To correct a pipette's delivered volume, a stop in the top of its handle is moved up or down by 1 mm a turn. Datum: the face that the stop collar presses against; z up.
- Stop collar: 16.2 outside, 12.5 bore, pushing up with 10 N, or 14 N two turns further down.
- Handle: M18 × 1 thread from z 7.5 to 15.6. Below it is a smooth bore, 16.6 at z 0 and 16.7 at the thread.
- Two turns of downward adjustment are needed; the top should lie below z 16.
- A knob stem 12 across slides through it.
- Turned from above with a key, and must not creep afterwards. A bought 15 × 1 O-ring is available.
- 50,000 a year; the maker has no unscrewing moulds.

With only 14 N on an 18 mm thread, strength decides nothing, and acetal will do. It is moulded as a ring 15.8 mm high and the thread is cut on a lathe. The long plain barrel below, 16.2 mm across, gives the jaws a grip.

The thread runs from z 9.5 to 14.5. It starts 2 mm above the handle's, which gives the two turns down. The bore is 12.4 mm and clears the knob's stem by 0.2 mm all round.

To stop creep, the O-ring sits in a groove 1.4 mm wide at z 2, on a 15 mm seat. The handle's bore there leaves about 0.82 mm for the 1 mm cord, so it is squeezed by some 17 %. It rubs on the smooth bore, not on the thread.

Four notches in the top, 2 mm wide and 1.3 deep, take the key.

CAD program (CadQuery, mm):

```python
"""Calibration nut."""

from math import radians, tan
import cadquery as cq

DRAFT = 0.5
COLLAR_D = 16.2
CAL_D = 18
CAL_H = 15.8
CAL_PLAIN = 9.5
CAL_CROWN = 1.3
CAL_BORE = 12.4
FRICTION_RING, CAL_GROOVE_Z, CAL_GROOVE_W = (15, 1), 2, 1.4  # an O-ring in a groove keeps it set; it passes the thread unsqueezed


def lean(length, angle=DRAFT):
    return length * tan(radians(angle))


threaded = True

crest, plain, bore, seat = CAL_D / 2, COLLAR_D / 2, CAL_BORE / 2, FRICTION_RING[0] / 2
shoulder, low, high = CAL_H - CAL_CROWN, CAL_GROOVE_Z - CAL_GROOVE_W / 2, CAL_GROOVE_Z + CAL_GROOVE_W / 2
stock = 0 if threaded else 0.2  # the thread is cut

profile = (
    cq.Sketch()
    .polygon([
        (bore + lean(CAL_H), 0),
        (plain, 0),
        (plain, low - 0.05),
        (seat, low),
        (seat, high),
        (plain, high + 0.05),
        (plain, CAL_PLAIN - 0.02),
        (crest + stock, CAL_PLAIN),
        (crest + stock, shoulder - 0.6),
        (plain, shoulder),
        (plain, CAL_H),
        (bore, CAL_H),
        (bore + lean(CAL_H), 0),
    ])
    .vertices(cq.NearestToPointSelector((plain, CAL_PLAIN - 0.02, 0)))
    .fillet(0.4)
)
part = cq.Workplane("XZ").placeSketch(profile).revolve(360, (0, 0, 0), (0, 1, 0))

# notches for the key
notches = (
    cq.Workplane("XY", origin=(0, 0, CAL_H))
    .polarArray(bore + 1, 45, 360, 4)
    .rect(4, 2)
    .extrude(-CAL_CROWN)
)

result = part.cut(notches)
```
